This wheel drives a rubber track on a remote-controlled mower. Sizes along the shaft count from the track's centre plane.

- Track: a pocket every 62 mm, ten to a turn. Each pocket is 40 mm long at its mouth, 22 at its floor, 20 wide and 18 deep.
- The track's inner running surface wraps at 86 mm radius, between guide horns 42 mm apart.
- Shaft: 25 mm, with an 8 mm key. Its shoulder is 24 mm inboard; a bearing ring clamps the wheel from 12 mm outboard.
- Torque: 56 N m continuous, 110 N m peak, in both directions.
- Mud, grit and small stones get between wheel and track.
- Quantity: 600 a year.

The teeth run in rubber pockets with room to spare, so their flanks can stay as cast. I sand cast the wheel in steel with its teeth, and machine only the hub, the bore, the keyway and the tooth tips.

Ten teeth stand 16 mm above the 86 mm running radius, which leaves 2 mm under them in the pocket. They are 16 mm wide in 20. Each tapers from 26 mm long at the root to about 15 at the tip, so it leaves the tapered pocket freely. At 110 N m the pull is about 1.1 kN; even on a single tooth that bends the root with only some 10 MPa.

The tip meets the rubber first. Only turned, it would be about 17 mm long, with 3.5 mm to the pocket's wall at each end against the root's 7, and its sharp edges would carry the pull and cut the track. So after turning I grind the two edges where each tip meets its flanks: a bevel as steep as the pocket's wall, which lies flat on the rubber, and a 3 mm radius from there to the tip. That leaves 4.5 mm at each end.

The hub reaches 24 mm inboard and 12 outboard, and so fills the space between shoulder and bearing. A 7 mm web joins it to the rim, with five 36 mm cast holes to save weight. The cast sides have 2 degrees of draft from the middle plane. A turned band, 44 mm across and 12 long, gives the chuck a true grip.

The part in build123d (millimetres):

```python
"""Sprocket. +z points away from the mower."""

from math import hypot, radians, sqrt, tan
from build123d import *

LEAD_IN = 1  # chamfer on shaft ends and bores
KEY_W = 8
KEYWAY_TOP = 15.8
SHAFT_D = 25
SPROCKET_R = 86
SPROCKET_TEETH = 10
WEB_T = 7
CAST_DRAFT = 2
CAST_FILLET = 3
WEB_HOLES = 5
SPROCKET_HOLES = (52, 36)
TOOTH_H, TOOTH_ROOT, TOOTH_TIP, TOOTH_R, SPROCKET_W = 16, 26, 16, 3, 16
SPROCKET_RIM_R, SPROCKET_HUB_D, SPROCKET_HUB = 78, 48, (12, 24)  # the hub stands out so far, outward and inward
SPROCKET_GRIP_D, SPROCKET_GRIP_L = 44, 12
TIP_L, TIP_SLOPE, TIP_R = 15, 0.5, 3  # a tooth's tip as ground: its length between bevels as steep as the pocket's walls, and the radius of its edges
LOW = (Align.CENTER, Align.CENTER, Align.MIN)


def turned(profile):
    """Half section (radius, z) of a round piece."""
    with BuildSketch(Plane.XZ) as section:
        Polygon(*profile, align=None)
    return section.sketch


def keyway(z0, z1):
    """The slot for the key in a 25 mm bore, toward +x."""
    with BuildPart() as slot:
        with Locations((KEYWAY_TOP / 2, 0, z0)):
            Box(KEYWAY_TOP, KEY_W, z1 - z0, align=LOW)
    return slot.part


def cast_disc(hub_r, hub_zs, rim_rs, rim_w, holes):
    """A wheel as cast: hub, web and rim, drafted from the middle plane."""
    slope, web = tan(radians(CAST_DRAFT)), WEB_T / 2
    half = lambda way, z: [(0, way * z), (hub_r - slope * (z - web), way * z), (hub_r, way * web), (rim_rs[0], way * web),
                           (rim_rs[0] + slope * (rim_w / 2 - web), way * rim_w / 2), (rim_rs[1] - slope * rim_w / 2, way * rim_w / 2)]
    with BuildPart() as disc:
        with BuildSketch(Plane.XZ) as section:
            Polygon(*half(-1, hub_zs[0]), (rim_rs[1], 0), *half(1, hub_zs[1])[::-1], align=None)
            fillet(section.vertices().filter_by(lambda v: abs(abs(v.Y) - web) < 0.01), CAST_FILLET)
        revolve(axis=Axis.Z)
        with BuildPart(mode=Mode.PRIVATE) as hole:
            revolve(turned([(0, -WEB_T), (holes[1] / 2 + slope * WEB_T, -WEB_T), (holes[1] / 2, 0), (holes[1] / 2 + slope * WEB_T, WEB_T), (0, WEB_T)]), Axis.Z)
        with PolarLocations(holes[0], WEB_HOLES, 180 / WEB_HOLES):
            add(hole.part, mode=Mode.SUBTRACT)
    return disc.part


def sprocket_casting(stock):
    """With its teeth, drafted from the middle plane; the stock lies on the hub's faces."""
    root, tip, (out, inward) = sqrt(SPROCKET_R ** 2 - (TOOTH_ROOT / 2) ** 2), SPROCKET_R + TOOTH_H + 2, SPROCKET_HUB
    with BuildPart() as casting:
        with BuildSketch() as outline:
            Circle(SPROCKET_R)
            with PolarLocations(0, SPROCKET_TEETH):
                Polygon((root, -TOOTH_ROOT / 2), (tip, -TOOTH_TIP / 2), (tip, TOOTH_TIP / 2), (root, TOOTH_ROOT / 2), align=None)
            fillet(outline.vertices().filter_by(lambda v: hypot(v.X, v.Y) < SPROCKET_R + 1), TOOTH_R)
        extrude(amount=SPROCKET_W / 2 + 1, both=True, taper=CAST_DRAFT)
        Cylinder(SPROCKET_HUB_D, 3 * inward)
        add(cast_disc(SPROCKET_HUB_D / 2, (inward + stock, out + stock), (SPROCKET_RIM_R, tip + 2), SPROCKET_W, SPROCKET_HOLES), mode=Mode.INTERSECT)
    return casting.part


def ground_tips():
    """Outline of the teeth's tips as turned and ground; further in it stands clear of the casting."""
    foot, tip = SPROCKET_R, SPROCKET_R + TOOTH_H
    low, high = (TIP_L / 2 + TIP_SLOPE * (tip - r) for r in (foot, tip + 2))
    with BuildSketch() as outline:
        Circle(tip - TOOTH_H / 2)
        with PolarLocations(0, SPROCKET_TEETH):
            Polygon((foot, -low), (tip + 2, -high), (tip + 2, high), (foot, low), align=None)
        with Locations(Rot(0, 0, 180 / SPROCKET_TEETH)):
            Circle(tip, mode=Mode.INTERSECT)  # turned so that its seam lies between two teeth
        fillet(outline.vertices().filter_by(lambda v: hypot(v.X, v.Y) > tip - 0.1), TIP_R)
    return outline.sketch


out, inward = SPROCKET_HUB
bore = SHAFT_D / 2
with BuildPart() as sprocket:
    add(sprocket_casting(0))
    with BuildSketch(Plane.XY.offset(-2 * inward)):
        add(ground_tips())
    extrude(amount=4 * inward, mode=Mode.INTERSECT)
    revolve(turned([(SPROCKET_GRIP_D / 2, -inward), (SPROCKET_HUB_D, -inward), (SPROCKET_HUB_D, SPROCKET_GRIP_L - inward), (SPROCKET_GRIP_D / 2, SPROCKET_GRIP_L - inward)]), Axis.Z, mode=Mode.SUBTRACT)
    revolve(turned([(0, -inward), (bore + LEAD_IN, -inward), (bore, LEAD_IN - inward), (bore, out), (0, out)]), Axis.Z, mode=Mode.SUBTRACT)
    add(keyway(-inward, out), mode=Mode.SUBTRACT)

result = sprocket.part
```
